- End piece of a hollow piston rod in a robot's balancing cylinder. It joins the rod to a pin on the robot's column and lets oil into the rod.
- Measured from the pin's centre toward the rod.
- Rod: 45 mm across, with a flat shoulder at 186, 43 mm outside. Beyond it an M24 × 1.5 thread reaches to 157. An O-ring sits in the relief behind the shoulder. Oil bore 12 mm.
- Spherical bearing on the pin: 75 mm outside, outer ring 28 mm wide.
- Bosses stand on either side of the bearing's centre: one of 52 mm radius at 28 mm, one of 42 mm radius at 30 mm.
- A bellows cuff for 72 mm grips the rod end of the part over 12 mm.
- A hose fitting, M16 × 1.5 with a face seal, enters from below.
- 380 bar; push of 191 kN.
- Radius up to 49 mm.
- 300 a year.

The 191 kN should not pass through an M24 thread, so the rod's shoulder seats on this piece's end face. The ring of contact, 43 mm outside and 26.8 inside, has 888 mm² and sees 215 MPa. That calls for 42CrMo4. The thread only holds the two together, and a short counterbore in front of it closes round the rod's O-ring.

The piece is turned from bar, 90 mm across, with a 72 mm step 12 mm long for the bellows. The eye is milled to 33 mm between flats that run 58 mm from the pin, clear of the bosses. It is bored for a press fit on the bearing, with a shoulder behind. As the oil only pushes, the wall round the back need be no more than 7.5 mm.

A 12 mm way continues the rod's bore. The hose port meets it from below, 127 mm from the pin, where the body is still full and round. A 30 mm flat is milled there for the fitting's seal.

The model, in FreeCAD:

```python
"""Rod foot. z starts at the pin at the cylinder's other end: this piece's pin is at z = 811, along x, and the rod lies toward lower z.
A distance from the pin toward the rod is thus 811 - z. +y points down."""

import math
import FreeCAD as App
import Part
from FreeCAD import Vector

SHOULDER_OFFSET, SHOULDER_HEIGHT = 420, 680
LINK_ANGLE = 60
BALANCER_PIN = (35, 124)  # along and across the link arm
BALANCER_PIVOT = (265, 533)
PRESS = 0.04
STOCK = 4


def section(points):
    """An open wire through points (radius, z) in the XZ plane."""
    return Part.makePolygon([Vector(r, 0, z) for r, z in points])


def turned(wire):
    """A revolve of a closed wire about z."""
    return Part.Face(wire).revolve(Vector(0, 0, 0), Vector(0, 0, 1), 360)


def hole(profile, at, direction):
    """The solid of a hole with the wall (radius, z), from the mouth down; direction points out of the mouth."""
    shape = turned(section([(0, profile[0][1]), *profile, (0, profile[-1][1]), (0, profile[0][1])]
                           if profile[-1][0] else [(0, profile[0][1]), *profile, (0, profile[0][1])]))
    shape.Placement = App.Placement(at, App.Rotation(Vector(0, 0, 1), direction))
    return shape


def drill_point(d):
    return d / 2 / math.tan(math.radians(59))


SHOULDER = Vector(0, -SHOULDER_OFFSET, SHOULDER_HEIGHT)
LINK = App.Rotation(Vector(1, 0, 0), LINK_ANGLE)
BALANCER_ENDS = SHOULDER + LINK.multVec(Vector(0, *BALANCER_PIN)), Vector(0, *BALANCER_PIVOT)
BALANCER_LENGTH = (BALANCER_ENDS[1] - BALANCER_ENDS[0]).Length
EYE_R = 45
EYE_HALF = 16.5
ROD_END = 625

# Rod foot, with a rounded end over the eye
round_r = EYE_R - 1
top = BALANCER_LENGTH + EYE_R
outside = section([(13.4, ROD_END), (36, ROD_END), (36, 637), (44, 637), (EYE_R, 638), (EYE_R, top - round_r)])
reach = round_r * math.sqrt(0.5)
dome = Part.Arc(Vector(EYE_R, 0, top - round_r),
                Vector(EYE_R - round_r + reach, 0, top - round_r + reach),
                Vector(EYE_R - round_r, 0, top)).toShape()
bore = section([(EYE_R - round_r, top), (0, top), (0, 696 + drill_point(12)),
                (6, 696), (6, 660), (12.4, 660), (12.4, 655), (12, 655), (12, 630), (13, 630), (13, 626), (13.4, ROD_END)])
piece = turned(Part.Wire([*outside.Edges, dome, *bore.Edges]))

# Two flats and the seat of a GE 50 bearing
X = Vector(1, 0, 0)
flat_depth = EYE_R - EYE_HALF + 1
flats = [Part.makeBox(flat_depth, 120, 116, Vector(x, -60, BALANCER_LENGTH - 58))
         for x in (EYE_HALF, -EYE_HALF - flat_depth)]
seat_r = (75 - PRESS) / 2
bearing_seat = hole([(seat_r + 1, 0), (seat_r, -1), (seat_r, -EYE_HALF - 14)], Vector(EYE_HALF, 0, BALANCER_LENGTH), X)
shoulder = hole([(69 / 2, 0), (69 / 2, -4)], Vector(-14, 0, BALANCER_LENGTH), X)

# Oil port: M16 x 1.5, 15 deep; the tap drill goes 24 further
OIL_PORT = Vector(0, 41, 684)
Y = Vector(0, 1, 0)
core = 14.5
port_face = hole([(15, STOCK + 1), (15, 0)], OIL_PORT, Y)
oil_port = hole([(8, 0.5), (8, -15), (core / 2, -15), (core / 2, -39), (0, -39 - drill_point(core))], OIL_PORT, Y)

for tool in [*flats, bearing_seat, shoulder, port_face, oil_port]:
    piece = piece.cut(tool)

result = piece
Part.show(result)
```
